- Seals a service opening in a robot's forearm against dust and splashed water (IP54).
- Datum: centre of the casting's flat, milled face round the opening.
- The face's outer rim is an oval, about 129 mm long and 99 mm wide. Its half-width is about 45 mm at 29 mm from the centre, and 39 mm at 41 mm.
- The opening leaves a flat land about 6 mm wide inside that rim, and wider at the cover's three screws.
- A plastic cover follows the same rim, but its skin leans inward. Its edge is 2.5 to 3 mm wide, and starts about 0.6 mm inside the rim at the oval's sides and up to 1.6 mm inside it at the ends. The cover stops 1.0 mm above the face, on three round feet 7.8 mm across, centred 10 mm inside the rim.
- The cover's screws are small, so the seal must yield easily.
- It has to stay on the casting when the cover comes off for service.
- 400 needed yearly.

The gap is fixed at 1.0 mm by the cover's feet, so the sheet's thickness sets the squeeze. I take 1.5 mm closed-cell EPDM foam: it is pressed by a third, and it is soft enough for small screws in a plastic cover.

The ring is 4 mm wide and starts 1 mm inside the rim. That hides it along the sides and leaves about 1 mm to the edge of the opening. At the oval's ends the cover's edge starts up to 1.6 mm inside the rim, so up to 0.6 mm of foam shows there. The cover still presses at least 2 mm of the ring's width all round. Its inner edge lies 5 mm from the rim, while the cover's feet begin 6.1 mm from it, so no foot lands on foam and spoils the stop.

A flat ring of even width needs no mould. It is laser cut from self-adhesive sheet, and the adhesive holds it on the casting when the cover is lifted.

The part in build123d (millimetres):

```python
"""Forearm gasket. It lies on the casting's face at z = 0; the face's centre is at x = 0, y = 1.5."""

import math
from dataclasses import dataclass
from functools import cache
from build123d import *

J4_BACK, J4_UP = 85, 267
J6_ASIDE, J6_UP = 75, 54
SLIP = 0.04
SUNK_DEPTH = 0.4
GAP = 1  # at the arm's joints, to each side of the gap's middle; not the gap under the cover
OUTPUT_FACE = 2
LINK_END = 3
BAND_T = 2
SEAL_RAMP, SLEEVE_WALL = 25, 2.5  # angle of the cones that lead into the lip seals (DIN 3760)
CAM_HUB = 4
PLATE_T = 9
PILOT_H = 1.5
CUP_PILOT = 3
STACK_ROOM = 0.8
FLUTE_D = 5
FLUTE_DEPTH = 1
SHAFT_TAIL, TUBE_TAIL, READER_BACK = 5.5, 11, 13.5  # behind the brake: ends of rotor shaft and cable tube, and the reader
CUP_FLOOR = 5
BOARD_T = 1.6
BOARD_POST = 5


@dataclass(frozen=True, eq=False)
class Module:
    """One size of hollow joint module."""
    name: str
    skin: float  # the link's diameter at the joint
    frame: int  # strain wave gear: size, ratio, outside, length, depth of the outer ring's face
    ratio: int
    gear: float
    gear_l: float
    ring_face: float
    mount_pcd: float  # screw circle of the outer ring; long screws into the link, short ones into the housing
    mount_m: int
    mount_l: tuple
    spline: float  # circular spline: outside, screw circle, count, thread, length, height of the heads' seat
    out_pcd: float
    out_n: int
    out_m: int
    out_l: int
    out_seat: float
    cup: float  # pitch diameter of the flexspline, and width of the wave generator
    cam_w: float
    hub: float  # output hub and its pocket
    pocket: float
    socket: float  # bore of the next link on the output flange, and its radial screws
    radial_m: int
    radial_l: int
    axial: tuple  # tapped holes in the hub's face: circle, count, thread
    flange_t: float  # motor housing
    wall_t: float
    pilot: float
    boss: float
    barrel: float
    plate_pcd: float
    plate_m: int
    ledge: float  # bore of the link behind the module's seat
    watts: int  # frameless motor
    stator: float
    air_gap: float
    stack: float
    end_turn: float
    bore: float  # rotor shaft, from the inside and from the front
    nose: float
    ramp: float  # how far under a seal's track its lead-in starts, on the diameter
    journal: float
    rotor_seat: float
    brake_seat: float
    bearing: float
    seals: tuple  # outside of the lip seals on nose and sleeve
    tube: tuple  # cable tube: outside, wall
    tube_bearing: tuple  # number, bore, outside
    brake: tuple  # outside, length, screw circle, holding torque
    brake_screw_l: int
    shell: float  # outside of the encoder cup
    board: tuple  # outside, hole, screw circle
    pad: tuple  # thermal pad under the bridge: radius of its middle, length, width
    sockets: float  # circle of the board's sockets
    lanes: dict  # where each lead of the harness lies in the tube
    pair: float  # diameter of the motor rail's pair
    motor_lead: float
    rated: int
    peak: int
    speed: int
    grams: dict

    brim = property(lambda s: OUTPUT_FACE - s.gear_l)
    seat = property(lambda s: s.brim - s.flange_t)
    wall = property(lambda s: s.brim - s.wall_t)
    stack_front = property(lambda s: s.wall - 1 - s.end_turn)
    stack_rear = property(lambda s: s.stack_front - s.stack)
    barrel_end = property(lambda s: s.stack_rear - s.end_turn - 2.5)
    plate_front = property(lambda s: s.barrel_end + PILOT_H)
    plate_rear = property(lambda s: s.barrel_end - PLATE_T)
    brake_rear = property(lambda s: s.plate_rear - s.brake[1])
    shaft_end = property(lambda s: s.brake_rear - SHAFT_TAIL)
    tube_end = property(lambda s: s.brake_rear - TUBE_TAIL)
    reader = property(lambda s: s.brake_rear - READER_BACK)
    cup_bore = property(lambda s: s.brake[0] + 1)
    cup_front = property(lambda s: s.plate_rear + CUP_PILOT)
    cup_floor = property(lambda s: s.reader - BOARD_T)
    cup_rear = property(lambda s: s.cup_floor - CUP_FLOOR)
    board_front = property(lambda s: s.cup_rear - BOARD_POST)
    board_rear = property(lambda s: s.board_front - BOARD_T)
    play = property(lambda s: 0.1 if s.gear > 100 else SLIP)  # of the module in its link
    gear_float = property(lambda s: s.play + 0.02)  # of the gear on its pilot, where it finds the cam's axis
    socket_play = property(lambda s: 0.06 if s.gear > 100 else SLIP)  # of the output flange in the next
    sleeve = property(lambda s: s.journal + 2 * SLEEVE_WALL)
    ramp_l = property(lambda s: round(s.ramp / 2 / math.tan(math.radians(SEAL_RAMP)), 1))
    cam_rear = property(lambda s: -s.cam_w - CAM_HUB)
    lip_front = property(lambda s: s.stack_rear - STACK_ROOM)
    tube_bore = property(lambda s: s.tube[0] - 2 * s.tube[1])
    flute_pcd = property(lambda s: s.brake_seat - 2 * FLUTE_DEPTH + FLUTE_D)
    encoder_seat = property(lambda s: s.brake_seat - 2 * FLUTE_DEPTH - 0.4)
    band_seat = property(lambda s: s.skin - 2 * BAND_T)
    radial_seat = property(lambda s: s.band_seat / 2 - SUNK_DEPTH)
    out_angles = property(lambda s: [360 / s.out_n * (k + 0.5) for k in range(s.out_n)])
    axial_angles = property(lambda s: [360 / s.axial[1] * k for k in range(s.axial[1])])
    hub_dowel = property(lambda s: s.hub - 9)


NARROW_LANES = {"power": (-0.6, -2.6), "bus": (2.8, 0.5), "aux": (-1.6, 1.9)}
MEDIUM = Module("Medium", skin=110, frame=20, ratio=121, gear=90, gear_l=28.5, ring_face=-9.5, mount_pcd=84, mount_m=3, mount_l=(30, 22),
                spline=70, out_pcd=62, out_n=12, out_m=4, out_l=30, out_seat=16, cup=50, cam_w=10,
                hub=76, pocket=38, socket=99, radial_m=4, radial_l=12, axial=(46, 12, 4),
                flange_t=6, wall_t=4, pilot=72, boss=44, barrel=76, plate_pcd=69, plate_m=3, ledge=77.5,
                watts=200, stator=60, air_gap=39, stack=14, end_turn=4,
                bore=19, nose=22, ramp=2, journal=25, rotor_seat=29, brake_seat=24, bearing=37, seals=(30, 37),
                tube=(18, 1.5), tube_bearing=(6703, 17, 23), brake=(52, 15, 44, 0.9), brake_screw_l=22, shell=57,
                board=(60, 17, 44), pad=(19, 11, 13), sockets=42, lanes=NARROW_LANES, pair=3.8, motor_lead=2.8, rated=50, peak=113, speed=150,
                grams=dict(flexspline=65, outer=290, inner=170, spline=140, cam=100, core=140, winding=70, rotor=50, brake=150, disc=12))
SMALL = Module("Small", skin=92, frame=17, ratio=101, gear=80, gear_l=26.5, ring_face=-7.5, mount_pcd=74, mount_m=3, mount_l=(30, 22),
               spline=60, out_pcd=54, out_n=8, out_m=3, out_l=30, out_seat=17, cup=43, cam_w=9,
               hub=66, pocket=24, socket=81, radial_m=4, radial_l=10, axial=(35, 8, 5),
               flange_t=6, wall_t=4, pilot=62, boss=38, barrel=66, plate_pcd=59, plate_m=3, ledge=67.5,
               watts=100, stator=50, air_gap=33, stack=12, end_turn=4,
               bore=15, nose=18, ramp=2, journal=20, rotor_seat=24, brake_seat=19.5, bearing=32, seals=(26, 32),
               tube=(14, 1), tube_bearing=(6702, 15, 21), brake=(46, 14, 39, 0.6), brake_screw_l=22, shell=51,
               board=MEDIUM.board, pad=MEDIUM.pad, sockets=MEDIUM.sockets, lanes=NARROW_LANES, pair=MEDIUM.pair, motor_lead=2.6, rated=21, peak=70, speed=180,
               grams=dict(flexspline=55, outer=215, inner=115, spline=85, cam=65, core=80, winding=40, rotor=32, brake=110, disc=9))
STOCK = 2
FOREARM_R = 54  # at the elbow
WRIST_CAP = -88
WRIST_CAP_R = 26
WRIST_BLEND = 5
GASKET_SHEET = 1.5
GASKET_W = 4


@dataclass(frozen=True, eq=False)
class Link:
    """A hollow casting. legs: the rounds (y, z, radius) from each mouth to the corner; bends: inner and outer radius there."""
    legs: tuple
    bends: tuple
    corner: tuple
    cover: tuple  # the cover's face: the way it looks, from +y toward +z, its distance from the corner, the way of its single screw
    seats: tuple = ()  # (module, place): where a module is screwed in
    sockets: tuple = ()  # (module, place): where it sits on an output flange or a spigot

    @property
    def cover_plane(self):
        angle, distance, way = self.cover
        out = Vector(0, math.cos(math.radians(angle)), math.sin(math.radians(angle)))
        return Plane(Vector(0, *self.corner) + out * distance, x_dir=(way, 0, 0), z_dir=out)


RM = MEDIUM.skin / 2
RS = SMALL.skin / 2
TO_Y, FROM_Y = Rot(-90, 0, 0), Rot(90, 0, 0) * Rot(0, 0, 180)
J4_SEAT = Pos(0, -J4_BACK, J4_UP)
J6_SEAT = Pos(0, J6_ASIDE, J6_UP) * Rot(0, 0, 180)
SEAT_END, SOCKET_END = STOCK - GAP, STOCK - LINK_END  # how far the raw casting stands past the gap
FOREARM = Link((((SOCKET_END, 0, RM), (-J4_BACK, 0, RM)), ((-J4_BACK, J4_UP + SEAT_END, RS), (-J4_BACK, 0, FOREARM_R))),
               (6, 70), (-J4_BACK, 0), (225, 12, -1), seats=((SMALL, J4_SEAT),), sockets=((MEDIUM, FROM_Y),))


def polar(diameter, angles):
    return [(diameter / 2 * math.cos(math.radians(a)), diameter / 2 * math.sin(math.radians(a))) for a in angles]


def corners(profile):
    """The points of a turned profile of (diameter, z) or (diameter, z, chamfer), as (radius, z)."""
    points, out = [Vector(p[0] / 2, p[1]) for p in profile], []
    for k, (p, given) in enumerate(zip(points, profile)):
        out += [p + (q - p).normalized() * given[2] for q in (points[k - 1], points[(k + 1) % len(points)])] if given[2:] else [p]
    return [(p.X, p.Y) for p in out]


def half_section(profile, place=Pos()):
    return place * Plane.XZ.location * Face(Wire.make_polygon(corners(profile)))


def turn(profile, place=Pos(), mode=Mode.ADD):
    revolve(half_section(profile, place), Axis(place), mode=mode)


def oval(inner, outer, half_width):
    """The section of a link between two points of its middle plane."""
    middle, half = (inner + outer) / 2, (inner - outer) / 2
    turns = [k * math.pi / 12 for k in range(24)]
    return Wire([Edge.make_spline([middle + half * math.cos(t) + Vector(half_width * math.sin(t), 0, 0) for t in turns],
                                  periodic=True, parameters=list(range(25)))])


def swept_bend(link, wall):
    """Two tapering legs and the bend between them, less a wall all round."""
    middle = [[Vector(0, y, z) for y, z, _ in leg] for leg in link.legs]
    ways = [Vector(0, *(round(v) for v in tuple((m[0] - m[-1]).normalized())[1:])) for m in middle]
    rounds = [[(m + ways[1 - k] * (r - wall), m - ways[1 - k] * (r - wall), r - wall) for m, (_, _, r) in zip(middle[k], leg)]
              for k, leg in enumerate(link.legs)]
    arcs = []
    for side, radius in enumerate((link.bends[0] + wall, link.bends[1] - wall)):
        (a, u), (b, v) = [(leg[-1][side], (leg[-2][side] - leg[-1][side]).normalized()) for leg in rounds]
        corner = a + u * ((b - a).cross(v).X / u.cross(v).X)
        arc = Edge.make_tangent_arc(corner + u * radius, -u, corner + v * radius)
        arcs.append([arc @ (k / 8) for k in range(9)])
    widths = []
    for k, leg in enumerate(rounds):
        share = ((arcs[0][-k] + arcs[1][-k]) / 2 - middle[k][-1]).dot(ways[k]) / (middle[k][-2] - middle[k][-1]).dot(ways[k])
        widths.append(leg[-1][2] + (leg[-2][2] - leg[-1][2]) * share)
    bend = [oval(i, o, widths[0] + (widths[1] - widths[0]) * (1 - math.cos(k * math.pi / 8)) / 2) for k, (i, o) in enumerate(zip(*arcs))]
    first, last = ([oval(*r) for r in leg[:-1]] for leg in rounds)
    lofts = [Solid.make_loft(first + bend[:1], ruled=True), Solid.make_loft(bend), Solid.make_loft(bend[-1:] + last[::-1], ruled=True)]
    walls = [face for loft in lofts for face in loft.faces() if face.geom_type != GeomType.PLANE]
    return Solid(Shell(walls + [Face(first[0]), Face(last[0])])).fix()


def wrist_tee(wall):
    """The second wrist link: a barrel with a domed rear, and a neck that blends into its side."""
    r, tip = RS - wall, WRIST_CAP + wall
    with BuildPart() as tee:
        with BuildSketch(Plane.YZ):
            with Locations((J6_ASIDE, tip)):
                half = Rectangle(r, J6_UP + SEAT_END - tip, align=Align.MIN)
            fillet(half.vertices().group_by(Axis.X)[-1].sort_by(Axis.Y)[0], WRIST_CAP_R - wall)
        revolve(axis=Axis(J6_SEAT))
        if not wall:
            turn([(0, -SOCKET_END), (2 * RS + 4, -SOCKET_END), (2 * RS - 8, J6_ASIDE), (0, J6_ASIDE)], TO_Y)
            fillet(tee.edges().filter_by(GeomType.BSPLINE), WRIST_BLEND)
    return tee.part.solid()


@cache
def skin(link, wall=0):
    return swept_bend(link, wall) if link.legs else wrist_tee(wall)


@cache
def cover_rim(link, z=0):
    """Where the cover's face, or a plane z above it, meets the skin: 32 points, each with the way inward, in that plane."""
    plane, body = link.cover_plane.offset(z), skin(link)
    ends = [plane.to_local_coords(p).Y for p, _ in body.find_intersection_points(Axis(plane.origin, plane.y_dir))]
    centre, rim = plane.from_local_coords((0, (min(ends) + max(ends)) / 2, 0)), []
    for x, y in polar(2, [90 + 11.25 * k for k in range(32)]):
        way = plane.x_dir * x + plane.y_dir * y
        point, normal = max(body.find_intersection_points(Axis(centre, way)), key=lambda hit: (hit[0] - centre).dot(way))
        rim.append((plane.to_local_coords(point), -Vector(normal.dot(plane.x_dir), normal.dot(plane.y_dir)).normalized()))
    return rim


def rim_arcs(link, inset):
    points = [Vector(p.X, p.Y) + way * inset for p, way in cover_rim(link)]
    return Wire([Edge.make_three_point_arc(points[k], points[k + 1], points[(k + 2) % 32]) for k in range(0, 32, 2)])


def way(frame, x=0, y=0, z=1):
    return [round(v, 6) for v in ((frame * Pos(x, y, z)).position - frame.position).normalized()]


link = FOREARM

with BuildPart() as ring:
    extrude(Face(rim_arcs(link, 1), [rim_arcs(link, 1 + GASKET_W)]), GASKET_SHEET, dir=(0, 0, 1))

result = ring.part
```
